In a press brake's welded steel oil tank, 46 L/min returns 330 mm left of the middle and is drawn off 325 mm right of it; this part stands between the two, 30 mm left of the middle, and keeps returning oil from running straight to the suction strainer. The tank is 423 mm wide and 292 mm high inside, has R10 bends along its floor and holds oil 242 mm deep. Its only drain is 300 mm left of the middle, so the right half must empty past this part, and both halves are cleaned by hand through one opening in the top, from 155 mm left to 205 mm right of the middle; 150 tanks are built a year.

A plain wall across the tank does this job, as long as it stops below the oil's surface and lets the floor drain. I cut it by laser from 6 mm S235, which welds to the tank's walls. Oil stands on both sides, so it needs no folds or ribs.

It is 180 mm high, which leaves 62 mm of oil above it. The pump's flow crosses there at 767,000 mm³/s / (62 × 423) = 29 mm/s, so the wall hardly holds the flow back. Above its top edge 112 mm stay free under the tank's top, enough for a hand to reach either side.

Both lower corners are cut off by 60 x 60 mm. Through them the right half empties to the drain, and they clear the R10 bends, which square corners would foul.

CAD program (FreeCAD, mm):

```python
"""Tank baffle.

x = 0 is the middle of its thickness, 30 mm left of the tank's middle; y counts rearward from the press brake's bend line, z up from the shop floor.
"""

import FreeCAD as App
import Part
from FreeCAD import Vector

TANK_Y = (425, 860)
TANK_FLOOR = 1860
TANK_WALL = 6
BAFFLE_H = 180
BAFFLE_CORNER = 60

front, rear = TANK_Y[0] + TANK_WALL, TANK_Y[1] - TANK_WALL
low, c = TANK_FLOOR + TANK_WALL, BAFFLE_CORNER

corners = [(front + c, low), (rear - c, low), (rear, low + c), (rear, low + BAFFLE_H), (front, low + BAFFLE_H), (front, low + c)]
points = [Vector(-TANK_WALL / 2, y, z) for y, z in corners]
baffle = Part.Face(Part.makePolygon(points + points[:1])).extrude(Vector(TANK_WALL, 0, 0))

result = baffle
Part.show(result)
```
